This is the body of a DC brake magnet that also closes the motor's rear end. Measure from its seat (z = 0, rearward positive).

It sits on thin shims on the rear shield, which has a 92 mm bore and four M5 threads 51 mm from the axis. In that bore a steel armature, 91.2 mm across, rests with its back at z -20 and is to be pulled 0.4 mm. It must let go at once when the current stops.

A taped coil, 41 to 67 mm across and 18 long, gets potted in. Its two leads, in a sleeve about 4 mm thick, leave sideways near z -5, midway between two of the M5 threads. There a slot in the shield's bore, 6 mm wide and 7.5 mm deep, takes them on toward the motor. A spring 12 mm across with a 12.8 mm seat pushes the armature's middle with 74 N, set from outside by an M12 x 35 screw. Three 5 x 20 pins, 41 mm from the axis, guide the armature. Dust and splashes behind. 3,000 a year.

One iron body serves as flux path, cover and thread, so I cast it in ductile iron and turn the working faces. A ring-shaped room for the coil opens to the armature, with 2 degrees of draft.

The outer pole face lies at z -19.6, which gives the 0.4 mm stroke. The inner pole is turned 0.2 mm lower. The armature never touches it, so remanence holds too weakly to beat the spring. The pilot is 91.9 mm across, and its length in the bore also keeps splashes out.

The back is 8 mm thick behind the coil. A nose that tapers from 32 to 27.5 mm across rises from it to z 19 and gives the M12 screw 12.5 mm of thread. Below that a 13 mm bore takes spring and seat.

The pins are pressed 9 mm into holes in the outer pole. The leads leave through a 4.5 mm hole, countersunk so that its edge can't cut the sleeve. The M5 heads sit in 10 mm counterbores.

The part in CadQuery (millimetres):

```python
"""Brake magnet."""

import math
import cadquery as cq

POCKET_DRAFT = 2
EDGE_BREAK, FINE_BREAK = 0.5, 0.3  # chamfers on the cut edges that a hand meets; on narrow lands and the mouths of holes
PIN_GRIP = 0.015
JOINT_X = 53
GASKET_GAP = 0.5
REAR_X = JOINT_X + GASKET_GAP
PAD_H = 22.5
FRAME_X = REAR_X + PAD_H
FRAME_L = 137
REGISTER_L = 3
SHIELD_X = FRAME_X + FRAME_L - REGISTER_L
SHIELD_T = 12
CUP_BORE = 92
CUP_DEPTH = 21
DUCT_WAY = 180
FRICTION_X = SHIELD_X - CUP_DEPTH
LINING_T = 2.5
DISC_T = 3.6
ARMATURE_T = 5.6
STROKE = 0.4
ARMATURE_X = FRICTION_X + 2 * LINING_T + DISC_T
GUIDE_R = 41
GUIDE_D = 5
GUIDE_IN = 9
NOTCHES = 3
SPRING_BORE = 13
SHIMS = 6
SHIM_T = 0.2
SHIM_X = SHIELD_X + SHIELD_T
MAGNET_X = SHIM_X + SHIMS * SHIM_T
MAGNET_R, MAGNET_H, MAGNET_EDGE = 58, 11, 1.5
POLE_Z = ARMATURE_X + ARMATURE_T + STROKE - MAGNET_X
MAGNET_BOLT_R, MAGNET_SEAT, MAGNET_SPOT_D, MAGNET_PLAY, NOSE_R, NOSE_H = 51, 4, 10, 0.1, 13, 19
RESIDUAL_GAP = 0.2  # the inner pole stands back, so that remanence can't hold the armature
ADJUSTER_D = 12
THREAD_END = 6.5
ROOM_IN = 18
ROOM_OUT = 36
ROOM_Z = 3
COIL_D = 67
OUTLET_Z, OUTLET_D, OUTLET_SINK = -5, 4.5, 6.5  # for the coil's leads, clear of the shims
CLEAR = {4: 4.5, 5: 5.5, 6: 6.6, 8: 9}


def tan(degrees):
    return math.tan(math.radians(degrees))


def polar(r, degrees):
    return r * math.cos(math.radians(degrees)), r * math.sin(math.radians(degrees))


def turned(*corners):
    """A solid of revolution about z through corners (diameter, z)."""
    return (
        cq.Workplane("XZ")
        .polyline([(d / 2, z) for d, z in corners])
        .close()
        .revolve(360, (0, 0, 0), (0, 1, 0))
    )


def blind_hole(d, depth):
    """A hole from z = 0 upward that ends in a drill's point."""
    return turned((0, 0), (d, 0), (d, depth), (0, depth + d / 2 * tan(20)))


def coil_room(mouth):
    lean = 2 * (ROOM_Z - mouth) * tan(POCKET_DRAFT)
    inner, outer = 2 * ROOM_IN + 1.5, 2 * ROOM_OUT - 1.5
    room = turned((inner - lean, mouth), (outer + lean, mouth), (outer, ROOM_Z), (inner, ROOM_Z))
    return room.faces(">Z").edges().fillet(1.5)


def magnet_profile():
    """The pilot that enters the shield, and the seat; the bevel of the rim; the chamfer of the nose."""
    pilot, out, nose = CUP_BORE - MAGNET_PLAY, 2 * MAGNET_R, 2 * NOSE_R + EDGE_BREAK
    return (
        [(pilot - 1, POLE_Z), (pilot, POLE_Z + 0.5), (pilot, 0), (out - 2 * EDGE_BREAK, 0), (out, EDGE_BREAK)],
        [(out, MAGNET_H - MAGNET_EDGE), (out - 2 * MAGNET_EDGE, MAGNET_H)],
        [(nose + 2 * EDGE_BREAK, NOSE_H - EDGE_BREAK), (nose, NOSE_H)],
    )


(pilot, rim, nose), pole, between = magnet_profile(), POLE_Z + RESIDUAL_GAP, ROOM_IN + ROOM_OUT
magnet = turned(
    (SPRING_BORE, pole), (between, pole), (between, POLE_Z), *pilot, *rim,
    (2 * NOSE_R + 6, MAGNET_H), *nose,
    (ADJUSTER_D, NOSE_H), (ADJUSTER_D, THREAD_END), (SPRING_BORE, THREAD_END),
).cut(coil_room(POLE_Z))

magnet = (
    magnet.copyWorkplane(cq.Workplane("XY", origin=(0, 0, MAGNET_H)))
    .polarArray(MAGNET_BOLT_R, 45, 360, 4)
    .cboreHole(CLEAR[5], MAGNET_SPOT_D, MAGNET_H - MAGNET_SEAT)
)

guide = blind_hole(GUIDE_D - PIN_GRIP, GUIDE_IN + 2).val()
guides = (
    cq.Workplane("XY", origin=(0, 0, POLE_Z))
    .polarArray(GUIDE_R, 0, 360, NOTCHES)
    .eachpoint(lambda loc: guide.moved(loc), True)
)
magnet = magnet.cut(guides)

# the leads' sleeve is potted in this outlet
outlet = cq.Plane(
    origin=(*polar((CUP_BORE - MAGNET_PLAY) / 2, DUCT_WAY), OUTLET_Z),
    xDir=(0, 0, 1),
    normal=(*polar(1, DUCT_WAY), 0),
)
magnet = (
    magnet.copyWorkplane(cq.Workplane(outlet))
    .pushPoints([(0, 0)])
    .cskHole(OUTLET_D, OUTLET_SINK, 90, depth=(CUP_BORE - COIL_D) / 2)
)

magnet = (
    magnet.edges("%CIRCLE")
    .filter(lambda e: abs(e.Center().z - MAGNET_H) < 0.01 and abs(e.radius() - MAGNET_SPOT_D / 2) < 0.01)
    .chamfer(FINE_BREAK)
)

result = magnet
```
